Wraparound body of a control cabinet 500 wide, 600 high, 180 mm deep. x right, z up from the back wall's middle; y forward.
- Separate 1.5 mm roof and floor close it; a door with 12 mm foam closes the front. The foam's backing lies 198.5 mm forward; foam 7 mm thick, to be squeezed about 30%.
- Hangs on two posts by M8 bolts: x ±210, z -95 and 255. Load 20 kg.
- Back: supply inlet, 44 mm hole, M4 on 56 mm square, at 0, -175; M25 gland at 150, -175; 14 mm grommet at -165, -165.
- Left (y, z): valve, M4 at 123, -61 and -41.
- Right: flowmeter, M16 at 70, -165 and -45; 14 mm grommet at 65, 275; filter, 92 mm square, 4.2 mm tapping screws on 104 mm square, at 95, 150.
- Welded on: two door hinges at the right side's front edge, z ±200; inside the back, four M8 studs for the mounting plate at x ±210, z -70 and 230, and an M6 earth stud at -110, -175.
- Foundry dust. 60 a year.

One strip of sheet can make the back, both sides and the upright parts of the front rim, so only roof and floor need long weld seams, besides the small welds of hinges and studs. I use 1.5 mm DC01, which folds well and is stiff enough for 20 kg once its edges are turned. It is cut by laser with every opening in it, then bent and powder coated after welding, with the studs masked.

The height is 597 mm, which leaves 1.5 mm each for roof and floor. At the front each side turns inwards, leaving a 460 mm opening, and then forwards again as a lip 13.5 mm long. The lip's edge stands 193.5 mm from the back, so the foam is pressed from 7 to 5 mm, or 29%. A narrow edge seals against dust with less force than a flat flange.

The lips are cut short at top and bottom, where those of roof and floor meet them. The filter's screw holes are 3.3 mm, for screws that cut their own thread.

CAD program (FreeCAD, mm):

```python
"""Cabinet shell. The back's outer face lies on y = 0 and the front toward -y, so the brief's distances forward are negative here."""

import math

import FreeCAD as App
import Part
from FreeCAD import Vector

POST_SPAN = 420
CAB_W = 500
CAB_H = 600
CAB_D = 180
SHEET = 1.5
CAB_FLANGE = 20
CORNER = 4.5
CAB_LIP = 13.5
PANEL_Z = 80
CAB_BOLTS = 350  # the cabinet has its own four bolts through the posts
INLET_AT = (0, -175)
INLET_BOLTS = 56
INLET_HOLE = 44
LIFT_GLAND_AT = (150, -175)
OUTLET_AT = (-95, 150)
FILTER_CUT = 92
FILTER_SCREWS = 104
GAS_IN_AT, GROMMET_HOLE = (-165, -165), 14  # on the back wall
VALVE_AT, VALVE_HOLES = (-123, -51), 20  # inside the left wall
METER_AT, METER_PORTS, GAS_OUT_AT = (-70, -105), 120, (-65, 275)  # on the right wall
X, Y, Z = Vector(1, 0, 0), Vector(0, 1, 0), Vector(0, 0, 1)
CLEAR = {4: 4.5, 5: 5.5, 6: 6.6, 8: 9, 10: 11, 12: 13.5}
PILOT = 3.3  # for a tapping screw ST4.2


def grid(a, b, x=0, y=0):
    return [(x + i * a / 2, y + j * b / 2) for i in (-1, 1) for j in (-1, 1)]


def block(x0, x1, y0, y1, z0, z1):
    corner = Vector(min(x0, x1), min(y0, y1), min(z0, z1))
    return Part.makeBox(abs(x1 - x0), abs(y1 - y0), abs(z1 - z0), corner)


def folded(outline, wide):
    """Bent sheet from its outline of square corners (x, y, radius), wide across the XY plane."""
    points = [Vector(x, y, -wide / 2) for x, y, r in outline]
    edges = []
    starts, ends = [], []
    for i, (x, y, r) in enumerate(outline):
        p = points[i]
        u = (points[i - 1] - p).normalize()
        v = (points[(i + 1) % len(points)] - p).normalize()
        starts.append(p + u * r)
        ends.append(p + v * r)
        if i:
            edges.append(Part.LineSegment(ends[i - 1], starts[i]).toShape())
        if r:
            middle = p + (u + v) * (r * (1 - 1 / math.sqrt(2)))
            edges.append(Part.Arc(starts[i], middle, ends[i]).toShape())
    edges.append(Part.LineSegment(ends[-1], starts[0]).toShape())
    return Part.Face(Part.Wire(edges)).extrude(Z * wide)


def holes(d, inward, *places):
    """Holes through the sheet, from places on its outer face."""
    return [Part.makeCylinder(d / 2, 3 * SHEET, place - inward * SHEET, inward) for place in places]


CAB_HOLES = grid(POST_SPAN, CAB_BOLTS, 0, PANEL_Z)
VALVE_SCREWS = [(VALVE_AT[0], VALVE_AT[1] + side * VALVE_HOLES / 2) for side in (-1, 1)]
METER_HOLES = [(METER_AT[0], METER_AT[1] + side * METER_PORTS / 2) for side in (-1, 1)]
INLET_SCREWS = grid(INLET_BOLTS, INLET_BOLTS, *INLET_AT)
OPENING_X, OPENING_Z = CAB_W / 2 - CAB_FLANGE, CAB_H / 2 - CAB_FLANGE
SEAM = 0.5  # between the flanges of shell and lids; welded up and ground flush


def filter_opening(x, y, z):
    half_cut = FILTER_CUT / 2
    opening = block(x - 2 * SHEET, x + SHEET, y - half_cut, y + half_cut, z - half_cut, z + half_cut)
    return [opening] + holes(PILOT, -X, *[Vector(x, b, c) for b, c in grid(FILTER_SCREWS, FILTER_SCREWS, y, z)])


# inside bend radius one thickness
side, tip = CAB_W / 2, -CAB_D - CAB_LIP
outer = [
    (side, 0, 2 * SHEET),
    (side, -CAB_D, 2 * SHEET),
    (OPENING_X + SHEET, -CAB_D, SHEET),
    (OPENING_X + SHEET, tip, 0),
]
inner = [
    (side - SHEET, -SHEET, SHEET),
    (side - SHEET, SHEET - CAB_D, SHEET),
    (OPENING_X, SHEET - CAB_D, 2 * SHEET),
    (OPENING_X, tip, 0),
]
half = outer + inner[::-1]
outline = [(-x, y, r) for x, y, r in outer[::-1]] + half + [(-x, y, r) for x, y, r in inner]
shell = folded(outline, CAB_H - 2 * SHEET)

cuts = []
for way in (-1, 1):
    cuts.append(block(-OPENING_X - CORNER, OPENING_X + CORNER, -CAB_D - CAB_LIP, -CAB_D / 2, way * (OPENING_Z + CORNER - SEAM), way * CAB_H))
for d, places in ((CLEAR[8], CAB_HOLES), (INLET_HOLE, [INLET_AT]), (CLEAR[4], INLET_SCREWS), (25.4, [LIFT_GLAND_AT]), (GROMMET_HOLE, [GAS_IN_AT])):
    cuts += holes(d, -Y, *[Vector(x, 0, z) for x, z in places])
cuts += holes(CLEAR[4], X, *[Vector(-CAB_W / 2, y, z) for y, z in VALVE_SCREWS])
cuts += holes(16.5, -X, *[Vector(CAB_W / 2, y, z) for y, z in METER_HOLES])
cuts += holes(GROMMET_HOLE, -X, Vector(CAB_W / 2, *GAS_OUT_AT))
cuts += filter_opening(CAB_W / 2, *OUTLET_AT)

result = shell.cut(cuts).removeSplitter()
Part.show(result)
```
